Design the bearing housing for the upright shoulder shaft of a small robot arm. Datum: the shaft's axis and the top of the 3 mm steel base plate.

It holds two 6804 bearings (20 x 32 x 7 mm). The lower one's bottom face is at -3 and the upper one's top face at 39. A leaning hand puts 8.6 N m of bending on the shaft, and a belt pulls with 59 N near the top. The bearings must be in line and free of play.

The plate has a 38.1 mm hole on the axis and three 4.5 mm holes at radius 25, at -10, 115 and 245 degrees, reached from below. A toothed wheel with a 44 mm hollow comes down over the housing to height 34. It is pinned to the shaft and its boss stands on the upper bearing's inner ring; a circlip on the shaft lies under the lower bearing's inner ring. A sensor board, 9 x 22 x 1 mm, lies with its underside at 29 and its middle at x 25.5; its 2.3 mm hole is at y 8. Another circuit board begins at x 35. Indoor use, 10,000 a year.

Alignment decides this part. With the bearings' centres 35 mm apart, 8.6 N m becomes 246 N on each. I die-cast a tower in A380 and turn bore, pilot and foot in one chucking, so both seats share one 32 mm bore, square to the plate.

The 38 mm pilot fills the plate's hole. Three lobes, 7 mm high, are tapped M4 for screws from below and clamp metal to metal.

A plain through bore has no shoulders, so two grooves of 33.7 mm take circlips. The upper bearing stands on one, with a flat ring between. The other backs a wave washer that pushes the lower bearing down and takes out the play.

Without that ring, the upper circlip would spoil this: its lugs reach in to about 23 mm, under an inner ring about 24 mm across, which the washer's force would draw down onto them. The ring is of flat steel, 27 x 31.6 x 0.3 mm, and goes in after the circlip and before the bearing, so that only the outer ring is carried. The upper groove lies 0.3 mm lower to make room for it: the circlip rests on the groove's lower face at 30.5, and the bearing's top face stays at 39.

The outside tapers by 1 degree from 40 mm, so it stands more than 2 mm clear inside the wheel's hollow. About 2.6 mm of wall remains behind the upper groove. A ribbed pillar, cast on and tapped M2, carries the sensor board.

The model, in CadQuery:

```python
"""Shoulder housing. Bore, pilot and foot are turned in one chucking, so the two bearings are in line and square to the base plate.
The shaft's axis is at x = y = 0, and the top of the base plate, from which the brief counts heights, is at z = 33."""

import math
import cadquery as cq

DRAFT = 1
BASE_Z = 30
BASE_T = 3
BASE_TOP = BASE_Z + BASE_T
B6804 = (20, 32, 7)
HOUSING_TOP, HOUSING_D, HOUSING_PILOT_D, HOUSING_RING_D, HOUSING_RING_H, HOUSING_GATE_X = 72, 40, 38, 43, 4, -21
LOBE_R, LOBE_ANGLES, LOBE_D, LOBE_H, CAST_STOCK = 25, (-10, 115, 245), 8.6, 7, 0.4
BORE_GROOVE_D, BORE_GROOVE_W, BORE_CLIP_T, PRELOAD_GAP = 33.7, 1.3, 1.2, 0.8  # for circlips DIN 472 32
CLIP_RING_T = 0.3  # flat ring 27 x 31.6 on the upper circlip, which keeps its lugs off the bearing's inner ring
LOWER_BEARING_Z, UPPER_BEARING_Z = BASE_Z, HOUSING_TOP - B6804[2]
SHOULDER_HOME_R, SHOULDER_HOME_Z = 25.5, 62
HOME_HOLE = 8
CAST_DRAFT = 2


def polar(r, angle):
    return (r * math.cos(math.radians(angle)), r * math.sin(math.radians(angle)))


def circles(points, d, z0, z1, draft=0):
    """Round posts from z0 up to z1; their sides lean in by the draft on the way."""
    return cq.Workplane("XY", origin=(0, 0, z0)).pushPoints(points).circle(d / 2).extrude(z1 - z0, taper=draft)


def strip(r0, r1, angle, w, z0, z1, draft):
    """A radial rib from r0 to r1."""
    return (
        cq.Workplane("XY", origin=(0, 0, z0))
        .moveTo((r0 + r1) / 2, 0)
        .rect(r1 - r0, w)
        .extrude(z1 - z0, taper=draft)
        .rotate((0, 0, 0), (0, 0, 1), angle)
    )


def turned(profile, at=(0, 0)):
    """Revolves a profile of (diameter, z) about the upright through a point."""
    return (
        cq.Workplane("XZ", origin=(at[0], at[1], 0))
        .polyline([(d / 2, z) for d, z in profile])
        .close()
        .revolve(360, (0, 0, 0), (0, 1, 0))
    )


HOUSING_SCREWS = [polar(LOBE_R, a) for a in LOBE_ANGLES]
HOME_PILLAR, HOME_TAP_DEPTH = (SHOULDER_HOME_R, HOME_HOLE), 5
BORE_CLIPS_Z = (LOWER_BEARING_Z + B6804[2] + PRELOAD_GAP, UPPER_BEARING_Z - CLIP_RING_T - BORE_CLIP_T)
BORE_GROOVES = [(BORE_CLIPS_Z[0] + BORE_CLIP_T - BORE_GROOVE_W, BORE_CLIPS_Z[0] + BORE_CLIP_T), (BORE_CLIPS_Z[1], BORE_CLIPS_Z[1] + BORE_GROOVE_W)]


def housing_casting():
    """The tower for both shoulder bearings, with its bore still solid."""
    face, mouth = BASE_TOP - CAST_STOCK, B6804[1] - 0.7
    rib_start = mouth / 2 + 1
    gate_y = math.sqrt((HOUSING_RING_D / 2) ** 2 - HOUSING_GATE_X**2)
    ring = (
        cq.Workplane("XY", origin=(0, 0, face))
        .moveTo(HOUSING_GATE_X, -gate_y)
        .threePointArc((HOUSING_RING_D / 2, 0), (HOUSING_GATE_X, gate_y))
        .close()
        .extrude(BASE_TOP + HOUSING_RING_H - face, taper=CAST_DRAFT)
    )
    pilot = (
        cq.Workplane("YX", origin=(0, 0, face))
        .circle(HOUSING_PILOT_D / 2 + CAST_STOCK + 0.1)
        .extrude(face - BASE_Z, taper=CAST_DRAFT)
    )
    body = circles([(0, 0)], HOUSING_D, face, HOUSING_TOP, DRAFT).union(ring).union(pilot)
    for angle in LOBE_ANGLES:
        body = body.union(strip(rib_start, LOBE_R, angle, LOBE_D - 2, face, BASE_TOP + LOBE_H - 1, CAST_DRAFT))
    body = body.union(circles(HOUSING_SCREWS, LOBE_D, face, BASE_TOP + LOBE_H, CAST_DRAFT))
    # a pillar for the home sensor
    pillar_angle = math.degrees(math.atan2(HOME_PILLAR[1], HOME_PILLAR[0]))
    body = body.union(strip(rib_start, math.hypot(*HOME_PILLAR), pillar_angle, 3, face, SHOULDER_HOME_Z - 1, DRAFT))
    body = body.union(circles([HOME_PILLAR], 5.6, face, SHOULDER_HOME_Z, DRAFT))
    lead_in = cq.Workplane("YX", origin=(0, 0, HOUSING_TOP)).circle((B6804[1] + 1) / 2).extrude(2, taper=30)
    return body.cut(lead_in)


HOUSING_FOOT = [(HOUSING_PILOT_D - 1, BASE_Z), (HOUSING_PILOT_D, BASE_Z + 0.5), (HOUSING_PILOT_D, BASE_TOP), (2 * LOBE_R + LOBE_D + 2, BASE_TOP)]
HOUSING_BORE = [(B6804[1] + 1, BASE_Z), (B6804[1], BASE_Z + 0.5), (B6804[1], HOUSING_TOP)]
# the tapped hole ends in the drill's point
HOME_TAP = [
    (0, SHOULDER_HOME_Z),
    (2, SHOULDER_HOME_Z),
    (2, SHOULDER_HOME_Z - HOME_TAP_DEPTH),
    (1.6, SHOULDER_HOME_Z - HOME_TAP_DEPTH),
    (1.6, SHOULDER_HOME_Z - HOME_TAP_DEPTH - 1),
    (0, SHOULDER_HOME_Z - HOME_TAP_DEPTH - 1 - 0.3 * 1.6),
]

housing = (
    housing_casting()
    .cut(turned([*HOUSING_FOOT, (HOUSING_FOOT[-1][0], BASE_Z)]))
    .cut(turned([(0, BASE_Z), *HOUSING_BORE, (0, HOUSING_TOP)]))
)
for z0, z1 in BORE_GROOVES:
    housing = housing.cut(circles([(0, 0)], BORE_GROOVE_D, z0, z1))
housing = housing.cut(circles(HOUSING_SCREWS, 4, BASE_TOP, BASE_TOP + LOBE_H))
housing = housing.cut(turned(HOME_TAP, HOME_PILLAR))

result = housing
```
